- Purpose: pull a pipe ferrule down onto its gasket, evenly and by a fixed amount, on top of a wiped-down cabinet.
- Datum: underside of the neck's flange, heights upward, all on one axis.
- Neck flange: 78.8 mm diameter, top at height 5.3. Four M4 threads at 90° on a 71 mm circle.
- Ferrule, when its gasket is squeezed by the right 0.3 mm: flange 64 mm across, whose back starts at height 7.75 at the edge and rises inward at 20°. Tube above it 50.8 mm.
- A hand screw in the tube, at height 21.5, sweeps a radius of 10 mm when turned.
- Not in contact with the liquid.
- Yearly need: 400.

The gasket must be squeezed 0.3 mm and no more, whoever tightens the screws. So the ring has two seats: a 20° cone that draws the ferrule down, and a flat that lands on the neck's flange just when the squeeze is right. After that, more torque loads metal only.

It is round throughout, so I turn it from 304 and drill four 4.5 mm holes. Around the holes it is 5.2 mm thick.

The ferrule's recess is 64.2 mm across, 0.2 mm over the flange. The top bore of 57 mm clears the tube by 3.1 mm and leaves a cone 3.5 mm wide to bear on.

Outside, a skirt of 82 mm with a 1.5 mm wall comes down over the neck's flange. It centres the ring and hides the joint line from splashes. The whole ring is 10.5 mm high, and its top edge is chamfered 0.5 mm.

The model, in FreeCAD:

```python
"""Clamp ring. Its cone draws the ferrule onto the gasket until the ring lands on the neck's flange."""

import FreeCAD as App
import Part
from FreeCAD import Vector
from math import cos, radians, sin, tan

CLEAR = {3: 3.4, 4: 4.5, 5: 5.5, 6: 6.6}
LEAD_IN = 0.5
RING_D, RING_Z, RING_TOP_Z, RING_BORE = 82, 316, 326.5, 57
RING_PCD = 71
NECK_FLANGE_D, NECK_TOP_Z, SEAT_Z = 78.8, 321.3, 319.5  # the flange lies inside the ring's skirt
FERRULE_FLANGE_D = 64
FERRULE_EDGE = 2.85
FERRULE_TAPER = 20
GASKET_T, GASKET_SQUEEZE, JOINT_PLAY = 1.7, 0.3, 0.2
FERRULE_Z = SEAT_Z + GASKET_T - GASKET_SQUEEZE


def taper_z(radius):
    """The height of the ferrule flange's back at this radius."""
    return FERRULE_Z + FERRULE_EDGE + (FERRULE_FLANGE_D / 2 - radius) * tan(radians(FERRULE_TAPER))


RING_HOLES = [(RING_PCD / 2 * cos(radians(90 * k)), RING_PCD / 2 * sin(radians(90 * k))) for k in range(4)]

skirt, recess, bore = (NECK_FLANGE_D + JOINT_PLAY) / 2, (FERRULE_FLANGE_D + JOINT_PLAY) / 2, RING_BORE / 2
section = [(skirt, RING_Z), (RING_D / 2, RING_Z), (RING_D / 2, RING_TOP_Z - LEAD_IN), (RING_D / 2 - LEAD_IN, RING_TOP_Z),
           (bore, RING_TOP_Z), (bore, taper_z(bore)),
           (recess, taper_z(recess)), (recess, NECK_TOP_Z), (skirt, NECK_TOP_Z)]
points = [Vector(r, 0, z - RING_Z) for r, z in section]
profile = Part.Face(Part.makePolygon(points + [points[0]]))
ring = profile.revolve(Vector(0, 0, 0), Vector(0, 0, 1), 360)

# the holes pass through the web into the open skirt
holes = [Part.makeCylinder(CLEAR[4] / 2, RING_TOP_Z - RING_Z + 1, Vector(x, y, 0)) for x, y in RING_HOLES]
ring = ring.cut(holes)

result = ring
Part.show(result)
```
